Design a half-height joining block for a construction toy with a 15 mm grid. Six go into each toy, so 120,000 a year.

The datum is the centre of the underside. Mushroom pins (4.06 mm head, 2.9 mm neck, 2.8 mm high) enter the underside and the top, which lies 7.5 mm up, at the centre or 3.75 mm to either side of it. Strips up to 30 mm long, with the same neck but a full round 4.06 mm head that reaches 4.23 mm deep, slide through either of two opposite sides at 3.75 mm height and tie neighbouring blocks together. All of them slide in along the same direction.

In the worst place a finger piece stands on the top face with a 15 mm wide foot. When a child forces it, 2.7 N acts 30 mm above that face. Dry indoor use, with many cycles of building and taking apart.

Four joints have to share a height of 7.5 mm. Grooves of full depth, 4.2 mm, from top and bottom would run into each other. Those two are therefore cut off at 2.9 mm, which still clears a 2.8 mm pin and leaves a 1.7 mm web. The side grooves keep the full round section, with 1.75 mm of plastic above and below.

The forced finger makes 2.7 x 30 = 81 N mm. It tips over the edge of its foot, 7.5 mm from the pin, so the groove's lips hold about 11 N.

Everything slides in one direction, so all four grooves run that way through the block. The mould then needs only two halves that draw along the grooves, with no slides. Acetal slides well dry and springs back after the tight fit. The edges along the grooves are rounded by 0.4 mm.

The model, in build123d:

```python
"""Flat block."""

from functools import cache
from build123d import *

GRID = 15
HALF = GRID / 2
GROOVE_D, MOUTH = 4, 3
GROOVE_AXIS, SHALLOW = 2.2, 2.9  # below the face: the groove's middle, and the floor of a shallow groove
EDGE = 0.4
ON = (Align.CENTER, Align.CENTER, Align.MIN)
FLIP = Rot(180, 0, 0)


@cache
def lobe(d, neck, depth=None):
    """Section of a groove or pin, below a face at y = 0."""
    with BuildSketch() as s:
        with Locations((0, -GROOVE_AXIS)):
            Circle(d / 2)
        Rectangle(neck, GROOVE_AXIS, align=(Align.CENTER, Align.MAX))
        if depth:
            Rectangle(2 * d, depth, align=(Align.CENTER, Align.MAX), mode=Mode.INTERSECT)
    return s.sketch


@cache
def groove(length, depth=None):
    """The room of a groove along y, below a face at z = 0."""
    with BuildPart() as p:
        extrude(Plane.XZ * lobe(GROOVE_D, MOUTH, depth), amount=length / 2, both=True)
    return p.part


def low_block():
    """The block 7.5, with grooves along y in its sides."""
    with BuildPart() as p:
        Box(GRID, GRID, HALF, align=ON)
        fillet(p.edges().filter_by(Axis.Y), EDGE)
        with Locations(*[Pos(end * HALF, 0, HALF / 2) * Rot(0, end * 90, 0) for end in (1, -1)]):
            add(groove(GRID), mode=Mode.SUBTRACT)
    return p.part


with BuildPart() as p:
    add(low_block())
    with Locations(Pos(0, 0, HALF), FLIP):
        add(groove(GRID, SHALLOW), mode=Mode.SUBTRACT)

result = p.part
```
